- Closes the two open walls of a sheet metal hood: the outlet end and the side next to it, on the right as seen from outside that end.
- Datum: foot of the hood on the body's top face, at the outside of the outlet end.
- Hood: 38.1 wide and 76.2 long outside, 0.8 stainless sheet. Its lips end at height 100.1 above both open walls. Its other side wall and its inlet end stand at full height.
- Joints: welded without filler, then brushed flush, so edges must meet closely.
- Body: a boss 25.4 wide and level with the body's top runs 6.9 beyond the outlet end, followed by a pipe fitting. An M3 tapped hole lies 4.1 out on its centre line.
- Load: handling, and pull on the cable.
- Indoors, 0 to 50 °C. 3,000 a year.

The panel must weld and brush to match the hood, so it is the same 304 sheet, 0.8 thick. It is an L with one upright bend of 0.8 inside radius, which a press brake reaches easily because both other edges are open.

It runs from 0.15 above the body, so that it does not rock on the steel, up to the lips at 100.1. The side wall is as long as the hood and covers the edge of its inlet end. The outlet wall stops 0.05 short of the hood's far side. Gaps that small close in a weld without filler. At the upright bend the corner of the hood's lips is square and stands 0.66 proud of the bend's outside radius of 1.6, and brushing does not take that off. So the hood's designer is asked to have the lips' corner ground round to 1.6 before welding, from 100.1 up to the top. This leaves 0.47 of metal at the corner's thinnest, and the outsides then meet flush all round the bend.

At the foot of the outlet wall a tab 19.4 wide turns out onto the boss and ends level with its 6.9 length, clear of the fitting. A 3.6 hole at 4.1 takes the M3 screw. Slits 0.5 wide beside the tab free its bend from the wall.

CAD program (FreeCAD, mm):

```python
"""Cover back. The outlet end and the side next to it; the end's outside lies on z = 0.

y runs up from the body's top face, z out of the outlet end.
"""

import math

import FreeCAD as App
import Part
from FreeCAD import Vector

WIDTH, HEIGHT, LENGTH, TOP = 38.1, 25.4, 76.2, 129.5
OVER_BEADS = 124
FITTING = 15.7
FLANGE_T = 9.5
BOSS = OVER_BEADS - 2 * FITTING - FLANGE_T - LENGTH
SHEET, BEND_R, SEAM, WELD_GAP, COVER_H = 0.8, 0.8, 0.15, 0.05, TOP - HEIGHT
OUTER_R = BEND_R + SHEET  # the corner of the hood's lips must be ground to this radius too
END_W = WIDTH - 2 * (SHEET + WELD_GAP)
BACK_H = COVER_H - 4  # the box is too deep for the brake, so two walls are welded on and brushed flush
TAB_W, TAB_R, TAB_HOLE = 19.4, 3, 3.6
REAR_SCREW = 4.1  # the tab's screw, out from the end's outside
TAB_SLIT = 0.5  # bend relief on each side of the tab


def quarter(centre, start, end, radius):
    """A quarter circle from the direction `start` to the direction `end`."""
    middle = (start + end) * (radius / math.sqrt(2))
    return Part.Arc(centre + start * radius, centre + middle, centre + end * radius).toShape()


def bent_sheet(centre, start, end, before, after, along):
    """A sheet with a quarter bend about `centre` and flats of the lengths `before` and `after` it."""
    inner_start, outer_start = centre + start * BEND_R, centre + start * OUTER_R
    inner_end, outer_end = centre + end * BEND_R, centre + end * OUTER_R
    to_first, to_last = end * -before, start * -after
    last = Part.makePolygon([outer_end, outer_end + to_last, inner_end + to_last, inner_end])
    first = Part.makePolygon([inner_start, inner_start + to_first, outer_start + to_first, outer_start])
    profile = Part.Wire(
        [quarter(centre, start, end, OUTER_R)]
        + last.Edges
        + [quarter(centre, end, start, BEND_R)]
        + first.Edges
    )
    return Part.Face(profile).extrude(along)


# the end wall and the side wall
x = WIDTH / 2 - OUTER_R
walls = bent_sheet(
    Vector(x, SEAM, -OUTER_R), Vector(0, 0, 1), Vector(1, 0, 0),
    x + END_W / 2, LENGTH - OUTER_R, Vector(0, BACK_H - SEAM, 0),
)

# what the end wall loses at its foot to the tab's bend and its reliefs
notch_w = TAB_W + 2 * TAB_SLIT
notch_top = OUTER_R + SHEET / 2
notch = Part.makeBox(notch_w, notch_top + 1, SHEET + 2, Vector(-notch_w / 2, -1, -SHEET - 1))
walls = walls.cut(notch)

# the tab, with its bend up to the top of the reliefs
tab = bent_sheet(
    Vector(-TAB_W / 2, OUTER_R, BEND_R), Vector(0, 0, -1), Vector(0, -1, 0),
    notch_top - OUTER_R, BOSS - BEND_R, Vector(TAB_W, 0, 0),
)
corners = [
    e for e in tab.Edges
    if e.CenterOfMass.z > BOSS - 0.01 and abs(e.CenterOfMass.x) > TAB_W / 2 - 0.01
]
tab = tab.makeFillet(TAB_R, corners)
tab = tab.cut(Part.makeCylinder(TAB_HOLE / 2, SHEET + 2, Vector(0, -1, REAR_SCREW), Vector(0, 1, 0)))

result = walls.fuse(tab).removeSplitter()
Part.show(result)
```
